A rotary table's spindle hangs through the floor of its housing. This nut sets how freely the table turns and stops it lifting; a second nut is then jammed against it.

Depths are below the floor's underside:
- 0 to 1.5 mm: bronze thrust washer, 26 mm across, on which the nut runs.
- Spindle: M12 x 1, ending at 9.5 mm.
- Locking nut: 25 mm across and 3.5 mm thick, tightened with a pin spanner.
- While that is done, a second spanner must hold this nut from below.
- Recess: 38 mm diameter, 8 mm deep, then open; a fixed plate lies at 11 mm, and the housing tilts up off it to let the spanners in.
- Pull: up to 450 N when the cutter lifts one side.
- Oil, some swarf. Adjusted perhaps once a year.
- 1,500 yearly.

What shapes this nut is the spanner. Its holes must stay open while the 25 mm locking nut sits on top, so it has to be much wider than its thread needs.

At 36 mm across it clears the recess by 1 mm all round. Two 3 mm pin holes lie on 14.75 mm radius, and their inner edges stand 0.75 mm outside the locking nut.

Thickness is scarce. Washer and two nuts of 3.5 mm take 8.5 mm, and the spindle still shows 1 mm of thread beyond them. Three and a half turns of M12 x 1 carry 450 N easily.

It is turned and parted off from free-cutting 11SMnPb30 bar, since neither load nor wear asks for better, and blackened. The outer edge on the spanner's side has a 0.5 mm chamfer.

CAD program (CadQuery, mm):

```python
"""Adjusting nut. Z = 0 is its face on the washer, 1.5 mm below the floor's underside; +Z points down, to the locking nut."""

import cadquery as cq

EDGE = 0.5
SPINDLE_M = 12  # M12 x 1, drawn as a plain bore
LOCKNUT_T = 3.5
PIN_HOLE_D = 3
PIN_HOLE_IN = 3.25
ADJUSTER_D = 36  # wide enough for a pin spanner to hold this nut while the locking nut is jammed on it

nut = (
    cq.Workplane("XY")
    .circle(ADJUSTER_D / 2)
    .extrude(LOCKNUT_T)
    .faces(">Z")
    .edges()
    .chamfer(EDGE)
    .faces(">Z")
    .workplane(origin=(0, 0, 0))
    .hole(SPINDLE_M)
    .polarArray(ADJUSTER_D / 2 - PIN_HOLE_IN, 0, 360, 2)
    .hole(PIN_HOLE_D)
)

result = nut
```
